The left drive wheel's gears sit in an open case; this part closes it, keeps the grease in and carries three shaft ends.

Datum: the output shaft's axis and the motor's mounting face.
- The case ends at 13 mm. Its round rooms have inside radii of 15.3, 15.5, 13.1 and 12 mm, with 1.4 mm walls. Their centres lie on a line that rises forward at 24 degrees, at 0, 18, 36 and 51 mm.
- The output journal, 5.4 mm, ends at 15 mm.
- 2 mm pins at the second and third centres end at 14.9 mm. Their gears end at 11.9 and 11.6 mm. The latter may carry a small moulding stub 2.4 mm off its axis.
- Screw bosses, forward and up: (15.5, -12.8), (0.9, 20.1), (46.5, 2.6). They take 2.6 mm screws with heads 4.9 mm wide and 2.2 mm high.
- A fixed wall stands at 19 mm.

Each shaft end presses with up to 40 N. Floor grit and water splash the outside. 50,000 a year.

Glass-filled nylon keeps the shaft centres in place under load and makes a fair greased bearing, so the lid is one injection moulding without bushes.

It is a shallow cup, from 13 to 17 mm, with a 1.6 mm roof; that leaves 2 mm to the wall outside. A lip 0.9 mm deep and 1 mm thick enters the case with 0.15 mm of play. Grease would have to turn two corners to get out.

The journal runs in a 5.5 mm bore. At 40 N over 5.4 x 2.5 mm the pressure is 3 MPa, low for a slow shaft. The pins sit in 2.05 mm blind holes. The bosses round these holes come down to 0.2 mm from the two gears and limit their end play. The boss at the third centre is cut back 0.5 mm outside a 3 mm ring, so that the moulding stub runs free.

The screw ears are only 1.6 mm thick and lie at the seat, which keeps the screw heads below the outer face.

CAD program (build123d, mm):

```python
"""Left arm lid. The origin is on the output shaft's axis at the motor's face; +x is forward, +y down and +z outward, so heights have the opposite sign to the brief's."""

import functools
import math
from build123d import *

DRAFT = 0.6
THIN = 1.6
CLEAR = 2.9
ARM_SPLIT = 13
ARM_W = 17
ARM_SLOPE = -24  # line of the gear train
PINION, FIRST_WHEEL = (12, 0.5, 0.3), (48, 0.5, -0.3)
STAGE_PINION, STAGE_WHEEL = (12, 0.6, 0.3), (48, 0.6, -0.3)
LAST_PINION, LAST_WHEEL = (10, 0.8, 0.3), (35, 0.8, -0.3)
GEAR_PIN = 2
CASE_WALL = 1.4
GEAR_ROOM = 0.7


def polar(r, angle, about=(0, 0)):
    return (about[0] + r * math.cos(math.radians(angle)), about[1] + r * math.sin(math.radians(angle)))


def poly(*points, r=0):
    """A closed outline; a pair of points in a list is an arc through the first to the second."""
    edges, here = [], points[0]
    for step in (*points[1:], points[0]):
        arc = isinstance(step, list)
        there = step[1] if arc else step
        if math.dist(here, there) > 1e-6:
            edges.append(Edge.make_three_point_arc(here, step[0], there) if arc else Edge.make_line(here, there))
        here = there
    face = Face(Wire(edges))
    return face.fillet_2d(r, face.vertices()) if r else face


def disc(d, at=(0, 0)):
    return Pos(*at) * Face(Wire.make_circle(d / 2))


def slot(a, b, w):
    """Round-ended, from centre a to centre b."""
    way = math.degrees(math.atan2(b[1] - a[1], b[0] - a[0]))
    at_a, at_b = ([polar(w / 2, way + k, p) for k in turns] for p, turns in ((a, (90, 180, 270)), (b, (-90, 0, 90))))
    return poly(at_a[0], at_a[1:], at_b[0], at_b[1:])


def faces_of(outlines):
    return [f for o in outlines for f in faces_of(o)] if isinstance(outlines, (list, tuple)) else list(outlines.faces())


def upward(face):
    return face if face.normal_at().Z > 0 else -face


def merged(*outlines):
    first, *rest = map(upward, faces_of(outlines))
    return first.fuse(*rest).clean()


def pitch_r(gear):
    return gear[0] * gear[1] / 2


def tip_r(gear):
    return pitch_r(gear) + gear[1] * (1 + gear[2])


def prisms(outlines, start, end, draft=DRAFT, on=Plane.XY):
    plane, way, solids = on.offset(start), on.z_dir * math.copysign(1, end - start), []
    for face in faces_of(outlines):
        solid = extrude(plane * upward(face), abs(end - start), dir=way, mode=Mode.PRIVATE).solid()
        if draft:
            sides = [f for f in solid.faces() if abs(f.normal_at().dot(way)) < 0.5]
            solid = solid.draft(sides, Plane(plane.origin, z_dir=way), draft)
        solids.append(solid)
    return solids


def prism(*args, **words):
    return prisms(*args, **words)[0]


def pad(*args, **words):
    add(prisms(*args, **words))


def pocket(*args, **words):
    add(prisms(*args, **words), mode=Mode.SUBTRACT)


def rods(d, places, start, end, on=Plane.XY):
    return prisms([disc(d, at) for at in places], start, end, 0, on)


def turned(*profile, at=(0, 0), start=0, arc=360):
    """A profile of (radius, z) turned about an upright axis."""
    face = Rot(0, 0, start) * (Plane.XZ * poly(*profile))
    return Pos(*at) * revolve(face, Axis.Z, arc, mode=Mode.PRIVATE).solid()


def lead_in(d, z, way, at=(0, 0), size=0.4):
    """Chamfers the mouth, at z, of a hole that runs toward `way`."""
    add(turned((0, z), (d / 2 + size, z), (d / 2 - 0.1, z + way * (size + 0.1)), (0, z + way * (size + 0.1)), at=at), mode=Mode.SUBTRACT)


def built(make):
    """Each piece is built once."""
    return functools.cache(make)


def train(*stages):
    centres = [(0, 0)]
    for wheel, pinion, way in stages:
        centres.append(polar(pitch_r(wheel) + pitch_r(pinion), way, centres[-1]))
    return centres


WHEEL_STAGES = [(LAST_WHEEL, LAST_PINION, ARM_SLOPE), (STAGE_WHEEL, STAGE_PINION, ARM_SLOPE), (FIRST_WHEEL, PINION, ARM_SLOPE)]  # 56:1
WHEEL_TRAIN = train(*WHEEL_STAGES)
ARM_EARS = [polar(20.1, ARM_SLOPE + 63.4), polar(20.1, ARM_SLOPE - 63.4), polar(18.2, ARM_SLOPE + 65.5, WHEEL_TRAIN[2])]
EAR_D = 5.6
FIRST_FROM = 3
SECOND_TO = 11.9
JOURNAL_D = 5.4


def lobes(stages):
    """Centre and inside radius of the room for each wheel and for the motor's screws."""
    return list(zip(train(*stages), [*(tip_r(wheel) + GEAR_ROOM for wheel, _, _ in stages), 12]))


def ear_outlines(stages, ears, wide=EAR_D):
    """Each screw's ear, tied to the lobes beside it."""
    outlines = []
    for at in ears:
        gaps = [(math.dist(at, centre) - r, centre) for centre, r in lobes(stages)]
        near = [centre for gap, centre in gaps if gap < min(gaps)[0] + 0.6]
        x, y = (sum(c[k] for c in near) / len(near) - at[k] for k in (0, 1))
        outlines.append(slot(at, polar(4, math.degrees(math.atan2(y, x)), at), wide))
    return outlines


ARM_PIN = (0.9, 14)


def gate_relief(places, z, way, d=6.6):
    """Leaves a thrust ring round each gear pin, so that the mark of the gear's gate runs free."""
    pocket([disc(d, at) - disc(3, at) for at in places], z, z + way * 0.5, 0)


@built
def make_left_arm_lid():
    inner, rooms = ARM_W - THIN, lobes(WHEEL_STAGES)
    with BuildPart() as piece:
        pad([disc(2 * (r + CASE_WALL), at) for at, r in rooms], ARM_SPLIT, ARM_W)
        pad(ear_outlines(WHEEL_STAGES, ARM_EARS), ARM_SPLIT, ARM_SPLIT + THIN)
        pad(merged([disc(2 * r + 0.6, at) for at, r in rooms]), ARM_SPLIT, ARM_SPLIT + 1, 0)
        pad(merged([disc(2 * r - 0.3, at) for at, r in rooms]), ARM_SPLIT, ARM_SPLIT - 0.9, 0)  # lap that keeps the grease in
        pocket([disc(2 * r - 2.3, at) for at, r in rooms], ARM_SPLIT - 0.9, inner)
        add([prism(disc(d, at), z, inner + 0.5, -DRAFT) for at, d, z in (((0, 0), 8.6, SECOND_TO + 0.2), (WHEEL_TRAIN[1], 5, SECOND_TO + 0.2), (WHEEL_TRAIN[2], 5, FIRST_FROM + 8.8))])
        add([*rods(GEAR_PIN + 0.05, WHEEL_TRAIN[1:3], 11, sum(ARM_PIN) + 0.1), *rods(JOURNAL_D + 0.1, [(0, 0)], 11, inner), *rods(CLEAR, ARM_EARS, ARM_SPLIT, ARM_W)], mode=Mode.SUBTRACT)
        lead_in(JOURNAL_D + 0.1, SECOND_TO + 0.2, 1)
        gate_relief(WHEEL_TRAIN[2:3], FIRST_FROM + 8.8, 1)
        pocket(disc(20) - disc(18), ARM_W - 0.4, ARM_W, 0)
    return piece.part


result = make_left_arm_lid()
```
